- Roof of a small racing quadcopter. It carries the battery, a camera, the power plug and an antenna holder. 1,000 a year.
- Datum: craft centre, x aft, y right, in mm.
- Twelve M3 standoffs below: (−52, ±19), (−43, ±19), (3, ±21.8), (13, ±21.8), (48, ±15.7), (56, ±15.7).
- Camera cradle on top: M3 screws at (−43.6, 0) and (−25.5, 0). Up to 85 g, centred 24 mm above the plate.
- Antenna holder below: two self-clinching M3 barrels, the hardened kind for hard sheet, 4.2 mm in diameter, at (52.4, ±3.5).
- Power plug through the plate at (−9, 13): 15.6 mm along x and 8.2 mm across, its forward corners chamfered 2.6 mm; M2.5 screws 10.25 mm ahead of its centre and behind it.
- Two 10 mm straps round plate and battery (60 g, 30 mm wide) at x = 23.4 and 39.2.
- Propeller discs of 63.5 mm radius turn just below plate level about (±90, ±80). Stay outside them in plan.

The plate mostly joins things, so it is flat sheet: 1 mm 7075-T6, laser-cut. The alloy is hard enough to spring back from small knocks at this thickness.

The outline follows the standoffs. It is 40.6 mm wide at the straps and swells to 47 mm at the nose pairs and 52 mm at the middle pairs. The front corners are the tight place: rounded at 1.1 mm, they stay 2 mm outside the propeller discs. The middle lobes end 1.2 mm ahead of the front strap and stop it from creeping forward.

The plug's window has 0.2 mm of play all round and repeats the chamfers, so the plug fits only one way. It leaves a 3 mm web to the plate's edge. Standoff holes are 3.2 mm; those for the cradle are 3.5 mm, for a soft part that never sits exactly.

The two barrel holes are reamed to 4.2 mm after cutting, because a clinched barrel needs a true hole. They lie abreast, 7.3 mm from the tail edge, where the sheet can take the squeeze.

The part in CadQuery (millimetres):

```python
"""Top plate."""

import math
import cadquery as cq

M3_CLEAR = 3.2
M3_CUT, M25_CUT = 3.5, 2.9  # wide clearance holes
BARREL_D = 4.2
PLATE_T = 1.0
PLATE_HALF = 20.3
PLATE_EDGE = [(-61.7, 8.6), (-60, 10.4), (-57.5, 10.4), (-57.5, 23.5), (-38.7, 23.5), (-38.2, PLATE_HALF), (-1.7, PLATE_HALF),
              (-1.2, 26), (17.2, 26), (17.2, PLATE_HALF), (59.7, PLATE_HALF)]
CORNER_R = 1.1
STANDOFFS = [(x, side * y) for x, y in ((-52, 19), (-43, 19), (3, 21.8), (13, 21.8), (48, 15.7), (56, 15.7)) for side in (-1, 1)]
CRADLE_SCREWS = [(-43.6, 0), (-25.5, 0)]
PLUG_AT = (-9, 13)
PLUG_L = 15.6
PLUG_W = 8.2
PLUG_KEY = 2.6
PLUG_EARS = 20.5
HOLDER_X = 52.4
HOLDER_PITCH = 7
HOLDER_SCREWS = [(HOLDER_X, side * HOLDER_PITCH / 2) for side in (-1, 1)]  # abreast, so that both barrels clinch well in from the plate's tail edge
PLUG_SCREWS = [(PLUG_AT[0] + side * PLUG_EARS / 2, PLUG_AT[1]) for side in (-1, 1)]


def plate_outline():
    points = [(x, -y) for x, y in PLATE_EDGE] + PLATE_EDGE[::-1]
    return cq.Sketch().polygon(points + points[:1]).vertices().fillet(CORNER_R).reset()


TOP_HOLES = {M3_CLEAR: STANDOFFS, M3_CUT: CRADLE_SCREWS, BARREL_D: HOLDER_SCREWS, M25_CUT: PLUG_SCREWS}


def plate(holes, openings):
    part = cq.Workplane("XY").placeSketch(plate_outline()).extrude(PLATE_T)
    part = part.cut(cq.Workplane("XY").placeSketch(openings).extrude(PLATE_T))
    for d, spots in holes.items():
        part = part.faces(">Z").workplane(origin=(0, 0, 0)).pushPoints(spots).hole(d)
    return part


def plug_outline(grow=0.0):
    """The XT60's section; the chamfered end, toward -x, is the minus pole and keys the pair."""
    return (
        cq.Sketch()
        .rect(PLUG_L + 2 * grow, PLUG_W + 2 * grow)
        .vertices("<X")
        .chamfer(PLUG_KEY + grow * (2 - math.sqrt(2)))
        .reset()
    )


window = plug_outline(0.2).vertices().fillet(0.4).reset().moved(cq.Location(cq.Vector(*PLUG_AT)))

result = plate(TOP_HOLES, window)
```
